- Covers the place where a motor's power lead enters its housing. Pull, push and twist on the lead must end here, not at the solder joints inside. Jet-proof, 30,000 a year.
- Datum: the housing's flat top, at the middle of the cap's front edge; y runs to the rear.
- The lead, 6.5 mm thick, comes in along y at 5.2 mm height.
- A metal flange is crimped on it: 10.6 wide, 8.2 high, from y 5.3 to 6.3. Its sleeve, 7.5 mm thick, reaches forward to y 2.9.
- A rubber grommet, 9 mm wide with a round top, seals the lead at the front.
- Under the cap lies a 1 mm rubber gasket, to be squeezed to 0.8 mm.
- M2 threads in the housing: x ±7.5, y 9.75. They go through its wall, outside the gasket's seal, so thread lock on the screws must seal them.
- An earth tag and its wire loop reach 8.6 mm high behind the flange.
- Ten millimetres behind the cap, another lead comes forward at 5.2 mm height and must climb over it.
- That lead, the encoder's, has a cap of the same outline and screw places, and the two must not be swapped. The encoder gasket has a key across its rear: 12.4 mm wide, up to 3 mm high, 16.1 to 17.7 mm behind the front edge of its own cap.
- Height limit: 11 mm, since the motor may stand 71 mm high and its housing takes 60 mm.

The lead's forces decide the inside. A cross rib, 1.4 mm thick at its open edge, forms a fork round the sleeve and takes the pull. The squared fronts of the two screw towers stand at most 0.1 mm behind the flange and take the push. The flange is oblong and stands 0.2 mm under the roof, so it cannot turn. The load then passes through walls and towers to the screws.

Glass-filled PA6 is stiff enough for a thin fork, and the V0 grade suits live wires. Everything inside draws downward from one core, with 1.5 mm walls.

At 11 mm high the roof leaves 9.5 mm inside, enough for the 8.6 mm wire loop. The sides slope in to 12.4 mm at the top, and the rear is bevelled so that the second lead can rise over it.

Feet 0.8 mm high round the screws stop the cap on metal, so nobody can crush the gasket. The front arch is 0.25 mm smaller in radius than the grommet and squeezes it as the cap goes down.

The part in CadQuery (millimetres):

```python
"""Power outlet cap: outlet 0. Outlet 1 is the encoder lead's cap, which shares these functions."""

import math
import cadquery as cq

M2 = (2, 0.4, 1.6, 2.4)
CAP_W, CAP_L, CAP_H, CAP_TOP, CAP_SHOULDER, CAP_BEVEL = 20.4, 19.5, 11, 12.4, 3.4, 4.5
CAP_WALL, CAP_RIB = 1.5, 14.8
CAP_SCREW_X, CAP_POCKET, CAP_SEAT = 7.5, 4.6, 3
CAP_FOOT = 4
GASKET_GAP = 0.8
GROMMET_R = 4.3
LEAD_H = 5.2
STOP_AT = 5.3
STOP_T = 1
STOP_WALL = 0.5
FORK_T, FORK_PLAY = 1.4, 0.1  # the rib that the lead's metal flange pulls against, and its play
LEADS = POWER_LEAD, ENCODER_LEAD = 6.5, 5


def lean(depth, angle):
    """What a draft of that angle comes to over a depth."""
    return depth * math.tan(math.radians(angle))


def notch(radius, z):
    """Two slots, round about the cap's screws and open to the sides."""
    return (
        cq.Workplane("XY", origin=(0, 0, z))
        .pushPoints([(-CAP_SCREW_X - 4, CAP_L / 2), (CAP_SCREW_X + 4, CAP_L / 2)])
        .slot2D(8 + 2 * radius, 2 * radius)
    )


def cap_form(inset=0):
    """The cap's outer form, or the room inside it: sloping sides, and a bevel at the back."""
    half, top, high = CAP_W / 2 - inset, CAP_TOP / 2 - 0.55 * inset, CAP_H - inset
    shoulder, draft = CAP_SHOULDER - 0.25 * inset, lean(CAP_H, 2)
    side = [(half, 0), (half - 0.1, shoulder), (top, high)]
    front, back = inset, CAP_L - inset
    profile = (
        cq.Workplane("YZ")
        .polyline([(front, 0), (back, 0), (back - 0.2, CAP_H - CAP_BEVEL - 0.4 * inset),
                   (CAP_L - CAP_BEVEL - 0.4 * inset, high), (front + draft, high)])
        .close()
        .extrude(CAP_W, both=True)
    )
    return (
        cq.Workplane("XZ")
        .polyline(side + [(-x, z) for x, z in side[::-1]])
        .close()
        .extrude(-CAP_L)
        .intersect(profile)
        .edges()
        .filter(lambda e: e.Center().z > 0.01)
        .fillet(0.5)
    )


def arch(r, y, depth):
    """An opening for the lead, and the grommet's section, from y towards the back."""
    return (
        cq.Workplane("XZ", origin=(0, y, 0))
        .moveTo(-r, LEAD_H)
        .lineTo(-r - 0.2, GASKET_GAP)
        .lineTo(r + 0.2, GASKET_GAP)
        .lineTo(r, LEAD_H)
        .threePointArc((0, LEAD_H + r), (-r, LEAD_H))
        .close()
        .extrude(-depth)
    )


def cross_rib(front, back):
    """A wall across the cap's hollow, with its draft."""
    draft = lean(CAP_H, 0.5)
    return (
        cq.Workplane("YZ")
        .polyline([(front, 0), (back, 0), (back + draft, CAP_H), (front - draft, CAP_H)])
        .close()
        .extrude(CAP_W, both=True)
    )


def cap_room(outlet):
    """The hollow of the cap. The stop ring's flange stands between a fork and the squared fronts of the screw towers."""
    fork, tower, opening = STOP_AT - FORK_PLAY, CAP_POCKET / 2 + 1.1, LEADS[outlet] / 2 + STOP_WALL + FORK_PLAY
    front_y = STOP_AT + STOP_T + FORK_PLAY + (tower + 1) / 2
    fronts = (
        cq.Sketch()
        .push([(-CAP_W / 2, front_y), (CAP_W / 2, front_y)])
        .rect(CAP_W - 2 * (CAP_SCREW_X - tower) + 0.1, tower + 1)
        .reset()
        .vertices()
        .fillet(0.5)
        .reset()
    )
    room = (
        cap_form(CAP_WALL)
        .cut(notch(tower, 0).extrude(CAP_H, taper=-0.6))
        .cut(cq.Workplane("XY").placeSketch(fronts).extrude(CAP_H, taper=-0.6))
        .cut(cross_rib(fork - FORK_T, fork))
        .union(arch(opening, CAP_WALL + 1, STOP_AT - CAP_WALL - 0.5))
        .union(arch(GROMMET_R - 0.05, 0, CAP_WALL + 1))
    )
    if outlet:
        return room.cut(cross_rib(CAP_RIB, CAP_RIB + 1))  # encoder cap only: seals ahead of a seam in the motor's top, which that cap bridges
    key = (
        cq.Workplane("XY")
        .center(CAP_TOP / 2 - 0.5, CAP_L - CAP_WALL)
        .rect(1, 3)
        .extrude(CAP_H, taper=-0.6)
    )
    return room.cut(key)  # strikes the encoder gasket's key, so that the caps cannot be swapped


def outlet_cap(outlet):
    screws = [(-CAP_SCREW_X, CAP_L / 2), (CAP_SCREW_X, CAP_L / 2)]
    feet = cq.Workplane("XY").pushPoints(screws).circle(CAP_FOOT / 2).extrude(GASKET_GAP)  # feet: they limit the gasket's squeeze
    bores = cq.Workplane("XY").pushPoints(screws).circle((M2[3] - 0.2) / 2).extrude(CAP_SEAT)
    return (
        cap_form()
        .cut(cap_room(outlet))
        .cut(cq.Workplane("XY").box(3 * CAP_W, 3 * CAP_L, 2 * GASKET_GAP))
        .cut(notch(CAP_POCKET / 2, CAP_SEAT).extrude(CAP_H, taper=-1))
        .union(feet)
        .cut(bores)
    )


result = outlet_cap(0)
```
